Left outer panel of a 1.3 kg mapping drone. Positions: mm out from the centreline / behind the nose.
- Aerodynamic form: leading edge 153/140, swept 35.3°; trailing edge 153/448.5, swept 27.5°; dihedral 3°; 33 thick at the root, 24 at 472 out; tip turned up to 37° from level, ending 550 out.
- Root meets a rib: 149 out from 155 to 280 back, 153 out behind 360; ahead of 155 it slants outward, to 157/143 at the leading edge.
- Holds carbon tubes, which enter at the height of the root's chord: 7.85 mm at 218 back, to a 10.6 mm elbow 214 out, its legs 26 and 32 long; thence 6 mm, 320 long, swept 39° and rising with the dihedral; 5.85 mm at 310 back, to 260 out.
- Latch plate 3 x 18 mm, 164.5 to 185 out, 264 back, at the height of the root's chord.
- A glued 3.2 mm skin closes it below.
- Elevon: 160 to 378 out; hinge line 153/375, swept 27.3°; film reaches 9 forward. Its drive needs room out to 164, 367 to 390 back.
- Lift 22 N, 4 N m at root; grip 30 N.
- Lightest possible; 1,500 yearly.

The tubes carry the 4 N m, so the panel itself only has to hold its shape, resist a grip and be light. It is moulded in foam. The stock grade weighs 150 g a litre, and solid the panel would hold about 1.75 litres, or 260 g, so it is cored from below.

- **Skin:** the upper skin is 3.4 mm. Webs at 255 and 364 mm out, one near the tip's bend and 5.5 mm pillars about 26 mm apart reach down to the lower skin, so that a grip loads both skins together.
- **Rim:** foam stays solid for about 13.5 mm behind the leading edge. A rebate lets the lower skin lap 4 mm over the rim.
- **Tubes and latch:** they lie in troughs open from below, with 0.1 mm for glue. Everything is laid in from one side, and the troughs need no slides in the mould.
- **Elevon:** the hinge flank stands 1.5 mm ahead of the hinge line, and a 3 mm slit clears the elevon's outer end. The root is notched for the elevon's drive.

The part in CadQuery (millimetres):

```python
"""Left wing, drawn as the right one and mirrored at the end.

The origin is the drone's nose in plan, and the root's chord in height. +y is forward, so places behind the nose are negative; +z is up; the finished left wing lies at negative x.
"""

import cadquery as cq
from math import cos, hypot, pi, radians, sqrt, tan

FOIL_LAW = (1.4845, -0.63, -1.758, 1.4215, -0.518)  # the four-digit thickness law
FOIL_POINTS = 10
CAMBER, REFLEX = 0.4, 1.4
TRAILING_EDGE = 3.4
WEB = 3.2
WEB_DRAFT = 0.6
PILLAR_D, PILLAR_PITCH = 5.5, 26  # they tie the upper skin to the lower, so that a grip creases neither
WING_PILLARS = (179, 204, 229, 282, 309, 337, 390, 416, 442, 494)  # the x of each row
JOINT_X, RIB_X = 153, 139.5
RIB_OUTER = ([(175, -117.5), (149, -154.5), (149, -280), (JOINT_X, -360), (JOINT_X, -450)], 15)
HALF_SPAN, DIHEDRAL = 550, 3
SWEEP, TRAILING_SWEEP = 35.3, 27.5
ROOT_LEAD, ROOT_TRAIL = -140, -448.5  # at JOINT_X
ROOT_THICK, TIP_THICK, WING_TAPER = 34, 24, 0.6
TIP_BEND, BEND_WIDTH, TIP_ANGLE = 486, 28, 35
PANEL_START, PANEL_END = 145, TIP_BEND - BEND_WIDTH / 2
TIP_ROWS = [(482, 483, 0, 23), (492, 494, 1.5, 21.5), (502, 505, 5, 19), (512, 517, 11, 16), (522, 529, 20, 12.5), (531, 541, 32, 8.5), (537, HALF_SPAN, 42, 4)]
WING_WALL, SKIN_T, WING_WEBS, TIP_BAY_END = 3.4, 3.2, (255, 364), 522
BAY_FRONT, BAY_REAR, TIP_BAY_REAR, SKIN_LAP = 13.5, 9.5, 42, 4
HINGE_Y, HINGE_SWEEP = -375, 27.3  # where the hinge line crosses JOINT_X
HINGE_GAP = 3
HINGE_BEVEL = 2
ELEVON_TIP = 378
SLIT = 3
FLEXURE, FLEXURE_T = (26, 249, -9.5, 9), 0.15  # along the hinge line, and across it
COUPLER_NOTCH = [(145, -367), (160, -367), (164, -371), (164, -390), (145, -390)]
FRONT_STRUT, REAR_STRUT = (-218, 8, 7, 9, 84), (-310, 6, 5, 7, 88)
STRUT_PLAY, TUBE_END, REAR_STRUT_END = 0.15, 147.5, 260  # the play is ground off the struts
ELBOW_X, ELBOW_D, ELBOW_FLOOR = 214, 10.6, 2.5
STRUT_LEG = 26
SPAR_LEG = 32
SPAR_D = 6
SPAR_SWEEP = 39
SPAR_LENGTH = 320
BOND = 0.1  # glue gap, on a diameter
DETENT_AT, DETENT_T, DETENT_BASE = (149, -264, 0), 3, (15.5, 36, -9, 9)


def ahead(x, at_joint, sweep):
    """The y of a swept line at x."""
    return at_joint - (x - JOINT_X) * tan(radians(sweep))


def rise(x):
    """Height of the wing's chord at x: dihedral, then the upturned tip."""
    into = min(max(x - TIP_BEND + BEND_WIDTH / 2, 0), BEND_WIDTH)
    tip = into ** 2 / (2 * BEND_WIDTH) + max(x - TIP_BEND - BEND_WIDTH / 2, 0)
    return (x - JOINT_X) * tan(radians(DIHEDRAL)) + tip * tan(radians(TIP_ANGLE))


def swept(sweep):
    """The direction of a swept line in the right wing's chord plane."""
    return cq.Vector(1, -tan(radians(sweep)), tan(radians(DIHEDRAL))).normalized()


def wing_plane(origin, sweep):
    """X along a swept line, Y forward. The plane holds the way in which the wing slides on."""
    return cq.Plane(origin, swept(sweep), swept(sweep).cross(cq.Vector(1, 0, 0)))


def oblong(x0, x1, y0, y1):
    return [(x0, y0), (x1, y0), (x1, y1), (x0, y1)]


def prism(outline, start, end, plane="XY"):
    """An outline drawn from start to end."""
    return cq.Workplane(plane).workplane(offset=start).polyline(outline).close().extrude(end - start)


def drafted(bounds, start, end, plane="XY"):
    """An oblong drawn from start to end, widening by the webs' draft."""
    x0, x1, y0, y1 = bounds
    length, width = x1 - x0, y1 - y0
    spread = 2 * abs(end - start) * tan(radians(WEB_DRAFT))
    return (
        cq.Workplane(plane)
        .workplane(offset=start)
        .center((x0 + x1) / 2, (y0 + y1) / 2)
        .rect(length, width)
        .workplane(offset=end - start)
        .rect(length + spread, width + spread)
        .loft(ruled=True)
    )


def trough(plane, d, start, end):
    """A round-bottomed slot along a plane's normal, open toward its +y."""
    return cq.Workplane(plane).workplane(offset=start).center(0, 20).slot2D(40 + d, d, 90).extrude(end - start)


def foil_half(u, taper):
    """Half the thickness at u along the chord, as a share of the greatest. taper thins the rear."""
    return (FOIL_LAW[0] * sqrt(u) + sum(c * u ** k for k, c in enumerate(FOIL_LAW) if k)) * (1 - taper * u * u)


def foil(lead, trail, thick, taper, edge=TRAILING_EDGE):
    """An upright aerofoil from the point lead to the point trail. taper thins its rear."""
    lead, way = cq.Vector(lead), cq.Vector(trail) - cq.Vector(lead)
    points = []
    for k in range(-FOIL_POINTS, FOIL_POINTS + 1):
        turn = pi * k / FOIL_POINTS
        u = 1 - cos(turn / 2)
        half = thick * foil_half(u, taper) + u * edge / 2
        camber = CAMBER * thick * u * (1 - u) * (1 - REFLEX * u)
        points.append(lead + way * u + cq.Vector(0, 0, camber + (half if turn > 0 else -half)))
    return cq.Wire.assembleEdges([
        cq.Edge.makeSpline(points, parameters=list(range(len(points)))),
        cq.Edge.makeLine(points[-1], points[0]),
    ])


def inboard(edge):
    """All that lies between the centreline and one edge of the right rib."""
    line, radius = edge
    outline = [(line[0][0], 40), (-10, 40), (-10, line[-1][1]), *line[::-1]]
    return prism(outline, -90, 110).edges(cq.selectors.NearestToPointSelector((*line[1], 10))).fillet(radius)


def wing_section(x):
    thick = ROOT_THICK + (TIP_THICK - ROOT_THICK) * (x - JOINT_X) / (PANEL_END - JOINT_X)
    return foil((x, ahead(x, ROOT_LEAD, SWEEP), rise(x)), (x, ahead(x, ROOT_TRAIL, TRAILING_SWEEP), rise(x)), thick, WING_TAPER)


def wing_skin():
    """The right panel with its elevon and upturned tip."""
    tip = [foil((front, ahead(front, ROOT_LEAD, SWEEP) - back, rise(front)), (rear, ahead(rear, ROOT_TRAIL, TRAILING_SWEEP), rise(rear)), thick, WING_TAPER,
                edge=TRAILING_EDGE * hypot(1, rise(rear + 1) - rise(rear))) for front, rear, back, thick in TIP_ROWS]
    panel = cq.Solid.makeLoft([wing_section(PANEL_START), wing_section(PANEL_END)], True)
    return cq.Workplane(obj=panel).union(cq.Workplane(obj=cq.Solid.makeLoft([wing_section(PANEL_END), *tip])))


CLIP_PLANE = cq.Plane((JOINT_X, HINGE_Y, 0), swept(0), swept(0).cross(cq.Vector(0, 1, 0)))  # the wing's chord plane
HINGE = cq.Plane(CLIP_PLANE.origin, swept(HINGE_SWEEP), CLIP_PLANE.zDir)
HINGE_SECTION = cq.Plane(HINGE.origin, HINGE.yDir, HINGE.xDir)
SPAR = wing_plane((ELBOW_X, FRONT_STRUT[0], 0), SPAR_SWEEP)


def web(bounds, top):
    """A wall or pad that hangs from the roof."""
    return drafted(bounds, top, 45)


def boss(at, d, top):
    height = 45 - top
    return cq.Solid.makeCone(d / 2, d / 2 + height * tan(radians(WEB_DRAFT)), height, cq.Vector(*at, top))


def along(x, y0, y1, thick=WEB):
    return x - thick / 2, x + thick / 2, y0, y1


def athwart(y, x0, x1, thick=WEB):
    return x0, x1, y - thick / 2, y + thick / 2


def behind_hinge():
    """All that lies behind the wing's flank of the hinge's groove."""
    edge, lean = HINGE_GAP / 2, 30 * tan(radians(HINGE_BEVEL))
    return prism([(edge, 0), (edge + lean, 30), (-140, 30), (-140, -30), (edge + lean, -30)], -40, 320, plane=HINGE_SECTION)


def under_flexure(top):
    """The skin's ledge, which holds the flexure against the wing. The wing's webs end at it, and stop the flexure's edge."""
    return prism(oblong(*FLEXURE), -14, top, plane=HINGE)


def frame_troughs():
    """Open from below, for the spar, the elbow and both struts."""
    spar = cq.Plane(SPAR.origin, -SPAR.yDir, SPAR.xDir)
    front, rear = [cq.Plane((0, y, 0), (0, -1, 0), (1, 0, 0)) for y, *_ in (FRONT_STRUT, REAR_STRUT)]
    return (
        cq.Workplane("XY")
        .add(trough(spar, SPAR_D + BOND, 0, ELBOW_FLOOR + SPAR_LENGTH + 0.5))
        .add(trough(spar, ELBOW_D + 1, -3, SPAR_LEG + 1))
        .add(trough(front, ELBOW_D + 1, ELBOW_X - STRUT_LEG - 1, ELBOW_X + 4))
        .add(trough(front, FRONT_STRUT[1] - STRUT_PLAY + BOND, TUBE_END + 1, ELBOW_X))
        .add(trough(rear, REAR_STRUT[1] - STRUT_PLAY + BOND, TUBE_END + 1, REAR_STRUT_END + 0.5))
    )


def bay_outline():
    """Round all of the right wing's bays, in plan."""
    front = [(x, ahead(x, ROOT_LEAD, SWEEP) - back - BAY_FRONT) for x, back in ((159, 0), (TIP_BEND, 1), (TIP_BAY_END, TIP_ROWS[4][2] + 22))]
    hinge = [(x, ahead(x, HINGE_Y, HINGE_SWEEP) + BAY_REAR) for x in (ELEVON_TIP + SLIT + 8, 176)]
    rear = [(x, ahead(x, ROOT_TRAIL, TRAILING_SWEEP) + back) for x, back in ((TIP_BAY_END, TIP_BAY_REAR + 40), (TIP_BEND, TIP_BAY_REAR), (hinge[0][0], TIP_BAY_REAR))]
    return [*front, *rear, *hinge, (156.4, -357), (152.4, -280), (152.4, -165)]


def wall_zones(thick, slant):
    """The panel and its tip, each with the height of a wall there."""
    return [(prism(oblong(x0, x1, -700, -100), -30, 70), wall) for x0, x1, wall in ((RIB_X, PANEL_END, thick), (PANEL_END, HALF_SPAN, thick / cos(radians(slant))))]


def wing_pillars():
    """Rows of pillars, evenly spaced between the bays' rim and the webs that cross each row."""
    rim, (x, y, _) = bay_outline(), DETENT_AT
    spar_end = SPAR.toWorldCoords((SPAR_LENGTH + 12, 0, 0))
    walls = [*zip(rim, [*rim[1:], rim[0]]), ((ELBOW_X, FRONT_STRUT[0]), (spar_end.x, spar_end.y)),
             *(((RIB_X, at), (end, at)) for at, end in ((FRONT_STRUT[0], ELBOW_X), (REAR_STRUT[0], WING_WEBS[0]), *((y + n, x + DETENT_BASE[1]) for n in DETENT_BASE[2:])))]
    pillars = []
    for row in WING_PILLARS:
        ends = sorted(y0 + (y1 - y0) * (row - x0) / (x1 - x0) for (x0, y0), (x1, y1) in walls if (x0 < row) != (x1 < row))
        for a, b in zip(ends, ends[1:]):
            gaps = round((b - a) / PILLAR_PITCH)
            pillars += [boss((row, a + (b - a) * k / gaps), PILLAR_D, rise(row) - 16) for k in range(1, gaps)]
    return cq.Workplane("XY").newObject(pillars)


def wing_bays(skin):
    x, y, _ = DETENT_AT
    panel, tip = [prism(bay_outline(), -25, 60).intersect(zone).intersect(skin.translate((0, 0, -wall)))
                  for zone, wall in wall_zones(WING_WALL, TIP_ANGLE)]
    room = panel.union(tip).cut(wing_pillars())
    for wall in (*(web(along(at, -600, -100), rise(at) - 16) for at in (*WING_WEBS, PANEL_END - WEB)),
                 drafted(athwart(0, 0, SPAR_LENGTH + 12), -2, 25, plane=SPAR),
                 web(athwart(FRONT_STRUT[0], RIB_X, ELBOW_X), -2), web(athwart(REAR_STRUT[0], RIB_X, WING_WEBS[0]), -1),
                 web((x + DETENT_BASE[0], x + DETENT_BASE[1] + WEB, y + DETENT_BASE[2] - WEB, y + DETENT_BASE[3] + WEB), -DETENT_T / 2)):
        room = room.cut(wall)
    return room


def skin_plan():
    """The lower skin in plan: it laps over the bays' rim, and runs out at the root."""
    rim = bay_outline()
    lap = cq.Workplane("XY", origin=(0, 0, -25)).polyline(rim[::-1]).close().offset2D(SKIN_LAP, "intersection").extrude(90)
    return lap.union(prism(oblong(RIB_X + 1, rim[-3][0], rim[-3][1] - 2, rim[-1][1]), -25, 65))


def skin_rebate(skin):
    """All under the inner face of the lower skin."""
    panel, tip = [skin_plan().intersect(zone).intersect(under_chord()).cut(skin.translate((0, 0, wall)))
                  for zone, wall in wall_zones(SKIN_T, TIP_ANGLE + 8)]
    return panel.union(tip)


def under_chord():
    """All below the right wing's chord: level at the root, then dihedral and upturned tip."""
    bend = [PANEL_END + BEND_WIDTH * k / 7 for k in range(8)]
    line = [(40, 0), *((x, rise(x)) for x in (JOINT_X, *bend, HALF_SPAN + 40))]
    return prism([*line, (line[-1][0], -90), (line[0][0], -90)], 60, 720, plane="XZ")


def detent_socket():
    """Open from below, like the troughs."""
    x, y, _ = DETENT_AT
    return drafted((RIB_X, x + DETENT_BASE[1] + BOND, y + DETENT_BASE[2] - BOND, y + DETENT_BASE[3] + BOND), DETENT_T / 2, -25)


def elevon_gap():
    return behind_hinge().intersect(prism(oblong(100, ELEVON_TIP + SLIT, -650, -300), -60, 60))


def wing_panel(skin):
    """The right wing without its elevon."""
    return skin.cut(inboard(RIB_OUTER)).cut(elevon_gap()).cut(prism(COUPLER_NOTCH, -20, 20))


def make_right_wing():
    skin = wing_skin()
    return (
        wing_panel(skin)
        .cut(wing_bays(skin))
        .cut(skin_rebate(skin))
        .cut(under_flexure(FLEXURE_T / 2))
        .cut(frame_troughs())
        .cut(detent_socket())
    )


result = make_right_wing().mirror("YZ")
```
